Two driven wheels carry a 150 g combat robot, each on the output of a small servo. Two are needed a year. Datum: the wheel's outer face on the axle, measured inward.

- Diameter over a 1 mm rubber tyre: 57 mm. The tyre is a glued strip 9 mm wide.
- Servo horn: 4.9 mm pilot, 0.8 mm high; two arms reaching 9 mm from the axle; 1.8 mm holes for M1.6 screws, 14 mm apart.
- The servo's output collar, 11.6 mm across, ends 5 mm in. Its case starts 9 mm in and stays within 18 mm of the axle.
- The chassis begins 11 mm in.
- Torque: 0.15 N m at stall. Side and edge knocks in fights.
- The axle has one short bearing, in the collar, so the tyre should run close to it.
- About 7 g each.

To bring the tyre over the bearing, the wheel is a cup, open toward the servo, with the collar inside it. At 9 mm wide its middle plane lies 4.5 mm in, only half a millimetre outside the collar's end.

It is turned from 6061 bar: face 0.8 mm, to match the pilot, and rim 0.7 mm, with a 0.4 mm fillet between them. That comes to 6.7 g. Six 10 mm holes in the face account for 1 g of saving.

The 5 mm bore centres on the pilot, and two 1.8 mm holes take the horn screws. At stall each screw carries 0.15 / 0.014 = 11 N, about 8 MPa on the thin face. They sit midway between the big holes, where 2.5 mm of metal remains; in line with a hole there would be 0.85 mm.

CAD program (build123d, mm):

```python
"""Wheel. A thin cup: its face on z = 0, open toward +z."""

from build123d import *

WHEEL_D, WHEEL_W, WHEEL_WALL, WHEEL_RIM = 55, 9, 0.8, 0.7
WHEEL_CORNER, WHEEL_CHAMFER = 0.4, 0.2
WHEEL_HOLES, WHEEL_HOLE_D, WHEEL_HOLE_CIRCLE = 6, 10, 27.5
WHEEL_BORE, WHEEL_SCREW_HOLE = 5, 1.8
HORN_SCREW_R, HORN_TURN = 7, -30  # the two screws lie midway between holes
ON_FLOOR = Align.CENTER, Align.CENTER, Align.MIN

with BuildPart() as wheel:
    Cylinder(WHEEL_D / 2, WHEEL_W, align=ON_FLOOR)
    chamfer(wheel.edges().filter_by(GeomType.CIRCLE), WHEEL_CHAMFER)
    with Locations((0, 0, WHEEL_WALL)):
        Cylinder(WHEEL_D / 2 - WHEEL_RIM, WHEEL_W, align=ON_FLOOR, mode=Mode.SUBTRACT)
    fillet(wheel.edges().filter_by(GeomType.CIRCLE).filter_by_position(Axis.Z, WHEEL_WALL - 0.1, WHEEL_WALL + 0.1), WHEEL_CORNER)
    Hole(WHEEL_BORE / 2)
    with PolarLocations(WHEEL_HOLE_CIRCLE / 2, WHEEL_HOLES):
        Hole(WHEEL_HOLE_D / 2)
    with PolarLocations(HORN_SCREW_R, 2, start_angle=HORN_TURN):
        Hole(WHEEL_SCREW_HOLE / 2)

result = wheel.part
```
